A cryopump's cold head must come off its vacuum vessel, and this ring is the vessel's side of that joint. Heights are from the flat underside of the cold head's flange.

The vessel's neck is a 304 tube, 100 mm outside with a 2 mm wall, unmachined. It ends 7 mm below the datum and joins the ring permanently. The cold head has a spigot 89.8 mm across and 4 mm long, and six M5 threads 11 mm deep on a 113.5 mm circle, at 30°, 90° and so on. Its cold end, 88 mm across, is lowered through the ring.

On the same circle, at ±50° and ±130°, four M6 screws hold the drive to the cold head from below. Their heads and washers are 10 mm across. A fitter must be able to remove them while the vacuum stays shut.

High vacuum inside, air outside, baked at up to 70 °C. Quantity: 400 a year.

Two sets of screws share one circle here, and only one set may hold the vacuum joint. Six 5.5 mm holes take the M5 screws from below. Their counterbores are 5 mm deep and leave 6 mm under the heads, so an M5 × 16 with a 0.6 mm washer has 9.4 mm of thread. The other four holes are 10.5 mm right through: the M6 heads pass, and the drive comes off without disturbing the seal.

The 90 mm bore lets the 88 mm cold end through and centres the spigot. A rebate 98 mm across and 2.3 mm deep squeezes a 3 mm O-ring by 23%. The spigot forms its inner wall, and the vacuum draws the O-ring against it.

The outside is 126 mm, which leaves 1 mm of metal beyond the large holes. The neck enters a 100.8 mm socket, 4 mm deep, for welding. The ring is turned from 304 hollow bar, then drilled.

CAD program (OpenSCAD, mm):

```openscad
// Neck flange. z = 0 is its underside, 11 mm below the flat underside of the cold head's flange.

$fn = 180;

eps = 0.01;

edge = 0.5;
tube_gap = 0.8;  // the socket takes unmachined tube
clear_m5 = 5.5;
neck_d = 100;
collar_d = 126;
collar_t = 11;
collar_socket = 4;
collar_bore = 90;
collar_pcd = 113.5;
collar_sink_d = 9.5;
collar_sink = 5;
collar_gland_d = 98;
collar_gland_h = 2.3;
head_a = 50;
head_sink_d = 10.5;

collar_bolts = [for (k = [0:5]) 30 + 60 * k];
head_bolts = [head_a, 180 - head_a, 180 + head_a, -head_a];


// Holes on the bolt circle at these angles, from z0 up to z1.
module holes(angles, d, z0, z1) {
    for (a = angles)
        rotate([0, 0, a])
            translate([collar_pcd / 2, 0, z0])
                cylinder(d = d, h = z1 - z0);
}

module through(angles, d) {
    holes(angles, d, -eps, collar_t + eps);
}

// The turned ring: socket below, gland above, outer rims chamfered.
module collar() {
    socket_r = (neck_d + tube_gap) / 2;
    bore_r = collar_bore / 2;
    gland_r = collar_gland_d / 2;
    outer_r = collar_d / 2;

    rotate_extrude()
        polygon([
            [socket_r, 0],
            [outer_r - edge, 0],
            [outer_r, edge],
            [outer_r, collar_t - edge],
            [outer_r - edge, collar_t],
            [gland_r, collar_t],
            [gland_r, collar_t - collar_gland_h],
            [bore_r, collar_t - collar_gland_h],
            [bore_r, collar_socket],
            [socket_r, collar_socket]
        ]);
}


difference() {
    collar();
    through(collar_bolts, clear_m5);
    holes(collar_bolts, collar_sink_d, -eps, collar_sink);
    through(head_bolts, head_sink_d);  // the drive's M6 screws pass, so the drive comes off with the vacuum shut
}
```
